On top of two steel masts lies a 10 mm cap plate that overhangs each mast's outer face by 65 mm. A crossbar on the cap, its middle 20 mm in front of the masts' front faces, steadies the powder hoppers. If a vessel is taken out from under a full hopper, the bar presses the cap's outer edge down with about 3 kN. Support that overhang from the mast's side, which is a 6 mm tube wall 120 mm wide. Eight supports are needed yearly, for dusty air some 5 m above the floor.

The overhang needs a bracket under it that turns the edge load into a couple on the mast. A small upright plate does this: 65 mm wide, so it reaches the cap's edge, and 90 mm deep along the mast.

At the mast the load makes 3 kN x 65 mm = 195 Nm. On a section 10 x 90 mm that is about 14 MPa. The depth also spreads the force along the tube's 6 mm wall.

It is laser-cut from 10 mm S355 and welded on with its middle 20 mm behind the mast's front face. That is 40 mm behind the bar's middle, so the cap has to carry the load back to it. Taken as a strip 65 mm wide and 10 mm thick, the cap then bends under 3 kN x 40 mm = 120 Nm, which is about 111 MPa, and S355 yields at 355 MPa. Near the mast's back, 115 mm behind the bar, the same sum gives about 318 MPa. The mast's front corner would relieve the cap somewhat, but that margin is too thin to build on. Further forward the plate can't go: 5 mm of the tube's flat side is left in front of it for the weld, and then the round corner begins. The model below has only the plate, so a comment in it gives the place on the mast. The outer edge keeps nearly its full depth, and the lower outer corner is rounded 15 mm so that no point is left to catch hoses or sleeves.

The model, in CadQuery:

```python
"""Mast gusset."""

import cadquery as cq

NECK_T = 10
GUSSET = (65, 90)

# Welded to the mast's side with its middle, y = 0, 20 behind the mast's front face
gusset = (
    cq.Workplane("XZ")
    .polyline([(0, 0), (0, -GUSSET[1]), (GUSSET[0], -GUSSET[1]), (GUSSET[0], 0)])
    .close()
    .extrude(NECK_T / 2, both=True)
    .edges(">X and <Z")
    .fillet(15)
)

result = gusset
```
